- Visible right wall of a round floor robot, and the front of the drawer that carries its mop roller.
- Datum: robot's centre on the floor; x outward, y rearward, z up.
- Outer surface continues its neighbours': radius 169 at z = 22, leaning in 3°, a crest of radius 156.2 at z = 100.4, and a rim ending at radius 145.8, z = 96.3.
- Bumper ahead: ends at y = 2.5 and moves 4 mm back.
- Tank behind: seam at y = 95 as far as x = 110, then turning 20° rearward.
- Belly cover: stops at radius 161.7 between y = 7 and 30, with its underside at z = 16.6; the wall must carry the belly on there, through radius 166 at z = 18 to its own foot.
- Drawer rail: top face at z = 63.7, holes for 2.9 mm screws from below at (153.9, 38) and (145.0, 64).
- Loads: about 10 N of hand pull; knocks of a 4.5 kg robot at 0.3 m/s.
- Splashes; 50,000 a year.

This is a large visible shell that gets knocked, so it is moulded in tough PC-ABS with a 2.8 mm wall. The section follows the given outline, and the 3° lean also serves as draft.

The front edge stands at y = 9.5. That leaves 3 mm when the bumper is pushed fully back. The edge is rounded to 3 mm, and the rear edge stops 0.3 mm short of the seam line at the foot, and 1.1 mm short at the crest, through its 0.6° of draft.

Two bosses hang inside from the crest down to the rail at z = 63.7. They are about 6.3 mm thick at the top, and a web, 1.7 mm thick at the top and 1.0 mm at the foot, ties each to the wall, since a free post of some 33 mm would bend under a pull.

Pilot holes only 25 mm deep would leave the top 7 to 8 mm of each boss solid, 6.3 mm thick behind a wall that is only some 2.4 mm thick there, measured square to its slope, and so leave sink marks on the visible crest. The holes therefore run on to z = 96, and only a ring some 2.3 mm thick meets the wall; the first mouldings must show whether the sink that remains can be seen. They must also show that the holes' core pins stay straight, for these are 32 mm long and taper from 2.4 to 1.7 mm.

At the foot an apron turns inward to radius 162 and closes the belly. It runs from y = 9.5 to 33.5 and stops short of the first boss, which the slide forming the room above the apron could not pass. The gate lies in the seam, out of sight.

The part in CadQuery (millimetres):

```python
"""Drawer front, in its place on the robot. Outward is -x here, so the brief's x values are negative."""

import math
import cadquery as cq

DRAFT = math.tan(math.radians(0.6))  # on every moulded wall over 3 mm high
SKIN = 2.8  # white outer walls
THIN = 2  # flange at the rim
SEAM = 0.3
PILOT = 2.3  # for 2.9 tapping screws


def polar(r, angle, centre=(0, 0)):
    return (centre[0] + r * math.cos(math.radians(angle)), centre[1] + r * math.sin(math.radians(angle)))


BODY_R, SKIRT_Z = 169, 22
LEAN = math.tan(math.radians(3))
SHOULDER_Z, SHOULDER_R = 95.5, 13
CREST_R, CREST_Z = 156.2, 100.4
RIM_R, RIM_Z = 152.8, 96.3
PLATE_R = 145.5
PANEL_Y, PANEL_EDGE_R = 9.5, 3  # front edge of the side panels
APRON_R, APRON_END = 162, 33.5  # the drawer's front carries on the belly; it ends short of the bosses, which its slide can't pass
SEAM_X, SEAM_Y, SEAM_ANGLE = 110, 95, 20  # the tanks' seam, and where it turns back across the rim
PANEL_BOSS_R, PANEL_BOSS_Y = 158.5, (38, 64)
PANEL_SCREWS = [(-math.sqrt(PANEL_BOSS_R**2 - y**2), y) for y in PANEL_BOSS_Y]
BELLY_Z = 10
BELLY = [(137, BELLY_Z), (159, 15.7), (166, 18), (BODY_R, 21.7)]
RAIL_T = 1.5
RAIL_Z = 62.2


def shape(*corners):
    """A polygon; a third number rounds that corner."""
    points = [c[:2] for c in corners]
    outline = cq.Sketch().polygon(points + points[:1])
    for x, y, radius in (c for c in corners if len(c) == 3):
        outline = outline.vertices(cq.selectors.NearestToPointSelector((x, y, 0))).fillet(radius).reset()
    return outline


def turned(*corners):
    """A section (r, z) revolved about z, with its seam toward +y."""
    return cq.Workplane("YZ").placeSketch(shape(*corners)).revolve(360, (0, 0, 0), (0, 1, 0))


def wall_r(z):
    return BODY_R - (z - SKIRT_Z) * LEAN


def wall_inside(foot):
    """The corners of the white wall's inner face, from its flange down."""
    shoulder = SHOULDER_Z - 1.35
    return [
        (RIM_R + 1, RIM_Z - THIN, 2),
        (CREST_R + 0.4, CREST_Z - 2.8, 0.8),
        (wall_r(shoulder) - SKIN, shoulder, SHOULDER_R - SKIN),
        (wall_r(foot) - SKIN, foot),
    ]


def wall_corners(foot):
    outside = [
        (wall_r(foot), foot),
        (wall_r(SHOULDER_Z), SHOULDER_Z, SHOULDER_R),
        (CREST_R, CREST_Z, 1),
        (RIM_R, RIM_Z, 1.5),
        (PLATE_R + SEAM, RIM_Z),
    ]
    return [*outside, (PLATE_R + SEAM, RIM_Z - THIN), *wall_inside(foot)]


def apron_corners():
    (r, z), (knee_r, knee_z) = BELLY[1:3]
    return [(r, z), (knee_r, knee_z), (BODY_R, SKIRT_Z), (BODY_R - SKIN, SKIRT_Z), (knee_r - 1.4, knee_z + 1.9), (r, z + 2.5)]


seat = RAIL_Z + RAIL_T

# white wall, between the panel's front edge and the tanks' seam
turn = (-SEAM_X, SEAM_Y - SEAM)
sector = (
    cq.Workplane("XY", origin=(0, 0, SKIRT_Z))
    .polyline([(-190, PANEL_Y), (-60, PANEL_Y), polar(50, -SEAM_ANGLE, turn), polar(90, 180 - SEAM_ANGLE, turn)])
    .close()
    .extrude(CREST_Z + 1 - SKIRT_Z, taper=0.6)
)
panel = turned(*wall_corners(SKIRT_Z)).intersect(sector)

# apron on the belly
drop = SKIRT_Z - BELLY_Z
apron_block = (
    cq.Workplane("YZ", origin=(-190, 0, 0))
    .polyline([
        (PANEL_Y, SKIRT_Z),
        (PANEL_Y + drop * DRAFT, BELLY_Z),
        (APRON_END - drop * DRAFT, BELLY_Z),
        (APRON_END, SKIRT_Z),
    ])
    .close()
    .extrude(90)
)
apron_core = cq.Solid.makeCone(APRON_R + drop * DRAFT, APRON_R, drop, pnt=cq.Vector(0, 0, BELLY_Z))
apron = turned(*apron_corners()).intersect(apron_block).cut(cq.Workplane(obj=apron_core))
panel = panel.union(apron)

# rounded front edge, which leans with the wall
x0, y0 = -(BODY_R - PANEL_EDGE_R - 0.1), PANEL_Y + PANEL_EDGE_R - 0.15
corner = (
    cq.Workplane("XY", origin=(0, 0, SKIRT_Z))
    .moveTo(x0, PANEL_Y - 1)
    .lineTo(x0 - 6, PANEL_Y - 1)
    .lineTo(x0 - 6, y0)
    .lineTo(x0 - PANEL_EDGE_R, y0)
    .threePointArc(polar(PANEL_EDGE_R, 225, (x0, y0)), (x0, y0 - PANEL_EDGE_R))
    .close()
)
edge = cq.Solid.extrudeLinear(
    cq.Face.makeFromWires(corner.val()), cq.Vector(LEAN, 0, 1) * (SHOULDER_Z - SKIRT_Z)
)
panel = panel.cut(cq.Workplane(obj=edge))

# screw bosses, each with a web to the wall
room = turned(
    (0, 0),
    (BODY_R - 1, 0),
    (wall_r(88) - 1, 88),
    (161.5, 95.6),
    (CREST_R + 0.3, CREST_Z - 1.8),
    (RIM_R + 0.5, RIM_Z - 1),
    (0, RIM_Z - 1),
)
height = CREST_Z - seat
narrowing = height * DRAFT
post = cq.Solid.makeCone(3.2 - narrowing, 3.2, height, pnt=cq.Vector(PANEL_BOSS_R, 0, seat))
web = (
    cq.Workplane("YZ", origin=(PANEL_BOSS_R, 0, 0))
    .polyline([(-0.9 + narrowing, seat), (0.9 - narrowing, seat), (0.9, CREST_Z), (-0.9, CREST_Z)])
    .close()
    .extrude(BODY_R - PANEL_BOSS_R)
)
boss = cq.Workplane(obj=post).union(web)
for x, y in PANEL_SCREWS:
    placed = boss.rotate((0, 0, 0), (0, 0, 1), math.degrees(math.atan2(y, x)))
    panel = panel.union(placed.intersect(room))

depth = 96 - seat  # up to the wall, so that no solid end sinks the crest
pilot_r = (PILOT + 0.1) / 2
for x, y in PANEL_SCREWS:
    pilot = cq.Solid.makeCone(pilot_r, pilot_r - depth * DRAFT, depth, pnt=cq.Vector(x, y, seat))
    panel = panel.cut(cq.Workplane(obj=pilot))

result = panel
```
